Please design the last gear of a hoist, which turns the hollow shaft of the chain wheel at 28 rpm. It carries 275 N m at rated load and 440 N m when the overload clutch slips.

Distances run from the outer face of the shaft's 35 mm bearing. The shaft's 35.01 journal goes on for 4 mm. A spline of 32 teeth, module 1, 34 across the tips, lies from 15 to 31. An M30 x 1.5 thread for a slotted nut begins at 36; the nut clamps the gear against the bearing's inner ring, 46.8 across.

The driving pinion has 11 teeth, module 2, profile shift +0.4, on an axis 72 mm away. Its teeth run from 6 to 38. The gear case's floor stands at 3.5, with an opening of 62 round the shaft. It runs in semi-fluid grease.

A centre distance of 72 with an 11-tooth pinion gives 61 teeth, with a shift of -0.4 to match the pinion's +0.4. The tip circle is 124.4.

At rated load the teeth carry 275 / 0.061 = 4.5 kN. They are 28 wide and lie from 8 to 36, within the pinion's length and 4.5 clear of the case's floor. A hub of 46 passes through the floor's opening and bears on the inner ring only.

The blank is forged 16MnCr5, turned, broached, hobbed and case hardened for the small pinion's contact pressure. Shallow hollows, 2 deep, are forged into both faces.

A spline drives but centres poorly. So the hub's end has a ground seat of 35.03, which sits on the last 4 mm of the journal. It is wider than the spline's roots, which lets the broach pass straight through.

CAD program (build123d, mm):

```python
"""Output gear. The bearing's outer face lies at Z = -38, and the brief's distances run from there toward -Z."""

import math
from collections import namedtuple
from build123d import *

LEAD_IN = 0.6
FIRST = dict(module=1, pinion=12, wheel=132)
SECOND = dict(module=2, pinion=11, wheel=61)
SHIFT, BACKLASH, ROOT_R = 0.4, 0.06, 0.3  # in modules
DRIVE_PINION, CLUTCH_WHEEL, LAY_PINION, OUTPUT_WHEEL = [(stage["module"], stage[gear], shift) for stage in (FIRST, SECOND) for gear, shift in (("pinion", SHIFT), ("wheel", -SHIFT))]
BEARINGS = {6004: (20, 42, 12), 6007: (35, 62, 14), 6202: (15, 35, 11), 6207: (35, 72, 17), 6302: (15, 42, 13)}
TIGHT = 0.012
SLIP = 0.02
OUTPUT_HUB, OUTPUT_TEETH, OUTPUT_END, OUTPUT_PILOT = -38, -46, -74, 4
WHEEL_SPLINE = (1, 32, 0)
ADD = Mode.ADD
CUT = Mode.SUBTRACT
Holes = namedtuple("Holes", "d spots start end on", defaults=[Plane.XY])


def polar(r, angle, about=(0, 0)):
    return about[0] + r * math.cos(math.radians(angle)), about[1] + r * math.sin(math.radians(angle))


def polygon(points, r=0):
    """Corners (x, y) with the radius r, or (x, y, radius)."""
    with BuildSketch() as sketch:
        Polygon(*[p[:2] for p in points], align=None)
        for x, y, radius in ((*p, r)[:3] for p in points):
            if radius:
                fillet(sketch.vertices().sort_by_distance((x, y))[0], radius)
    return sketch.sketch


def prism(sketch, start, end, mode=ADD, draft=0, on=Plane.XY):
    """Extrudes a sketch from start to end; with draft it narrows on the way."""
    faces = [face if face.normal_at().Z > 0 else -face for face in sketch.faces()]
    body = extrude(faces, abs(end - start), taper=draft, mode=Mode.PRIVATE)
    if end < start:
        body = body.mirror(Plane.XY)
    add(body.moved(on.offset(start).location), mode=mode)


def turned(points, mode=ADD, spots=((0, 0),), on=Plane.XY):
    """Revolves a profile of (radius, z) about Z, or about each of some places."""
    body = revolve(Plane.XZ * polygon(points), Axis.Z, mode=Mode.PRIVATE)
    add([body.moved(on.location * Pos(spot)) for spot in spots], mode=mode)


def seated(*sets):
    """Bores with a lead-in."""
    for d, spots, start, end, on in sets:
        lead = start + math.copysign(LEAD_IN, end - start)
        turned([(0, start), (d / 2 + LEAD_IN, start), (d / 2, lead), (d / 2, end), (0, end)], ADD, spots, on)


def shaft(start, steps, lead=0.5):
    """A stepped round from start upward with both ends chamfered. A step is (diameter, up to); a third number is the radius at the foot of its shoulders."""
    points, z = [], start
    for before, (d, end, *corner), after in zip([(0,), *steps], steps, [*steps[1:], (0,)]):
        points += [(d / 2, level, *[r for r in corner if neighbour[0] > d + 2 * r]) for level, neighbour in ((z, before), (end, after))]
        z = end
    first, last = points[0][0], points[-1][0]
    turned([(0, start), (first - lead, start), (first, start + lead), *points[1:-1], (last, z - lead), (last - lead, z), (0, z)])


def through(d, start, end):
    """A bore on the axis with a lead-in at both ends."""
    with BuildPart() as bore:
        seated(Holes(d, [(0, 0)], start, end), Holes(d, [(0, 0)], end, start))
    add(bore.part, mode=CUT)


def tip_diameter(module, count, shift):
    return module * (count + 2 + 2 * shift)


def tooth_gaps(module, count, shift, backlash=BACKLASH):
    """The gaps between involute teeth of 20 degrees; the first tooth stands on +X."""
    pitch, pressure = module * count / 2, math.radians(20)
    base, root, top = pitch * math.cos(pressure), pitch - module * (1.25 - shift), pitch + module * (1.2 + shift)
    half = (math.pi / 2 - 2 * shift * math.tan(pressure) + backlash) / count - math.tan(pressure) + pressure
    low = max(base, root)
    radii = [low + (top - low) * f for f in (0, 0.1, 0.3, 0.6, 1)]
    flank = [(r, math.degrees(half + math.tan(math.acos(base / r)) - math.acos(base / r))) for r in radii]
    with BuildSketch() as gap:
        with BuildLine():
            for side in (-1, 1):
                Spline(*[polar(r, side * angle) for r, angle in flank])
                if root < base:
                    Line(polar(root, side * flank[0][1]), polar(base, side * flank[0][1]))
            for r, angle in ((root, flank[0][1]), flank[-1]):
                CenterArc((0, 0), r, -angle, 2 * angle)
        make_face()
        fillet(gap.vertices().sort_by(Axis.X)[:2], ROOT_R * module if root > base else min(ROOT_R * module, 0.9 * (base - root)))
    return Sketch([gap.face().moved(place) for place in PolarLocations(0, count, 180 / count).local_locations])


def hobbed(gear, start, end):
    prism(tooth_gaps(*gear), start, end, CUT)


def splined_hole(spline, bore):
    """The inner spline that is broached from a bore."""
    with BuildSketch() as sketch:
        Circle(tip_diameter(*spline) / 2 + 0.15 * spline[0])
        add(tooth_gaps(*spline, -BACKLASH), mode=CUT)
        Circle(bore / 2)
    return sketch.sketch


WHEEL_JOURNAL = BEARINGS[6007][0] + TIGHT
OUTPUT_HUB_D, OUTPUT_BORE = 46, 30.4
OUTPUT_GEAR = (OUTPUT_END, [(tip_diameter(*OUTPUT_WHEEL), OUTPUT_TEETH), (OUTPUT_HUB_D, OUTPUT_HUB, 2)])
OUTPUT_SEAT = Holes(WHEEL_JOURNAL + SLIP, [(0, 0)], OUTPUT_HUB, OUTPUT_HUB - OUTPUT_PILOT - 6)  # centres the gear on the liftwheel's journal


def dishes():
    """The forged hollows in the output gear's faces."""
    for face, way in ((OUTPUT_END, 1), (OUTPUT_TEETH, -1)):
        turned([(27, face - way * 2), (32, face + way * 2, 3), (47, face + way * 2, 3), (52, face - way * 2)], CUT)


with BuildPart() as part:
    shaft(*OUTPUT_GEAR)
    dishes()
    through(OUTPUT_BORE, OUTPUT_END, OUTPUT_HUB)
    with BuildPart(mode=CUT):
        seated(OUTPUT_SEAT)
    prism(splined_hole(WHEEL_SPLINE, OUTPUT_BORE), OUTPUT_END, OUTPUT_HUB, CUT)
    hobbed(OUTPUT_WHEEL, OUTPUT_END, OUTPUT_TEETH)

result = part.part
```
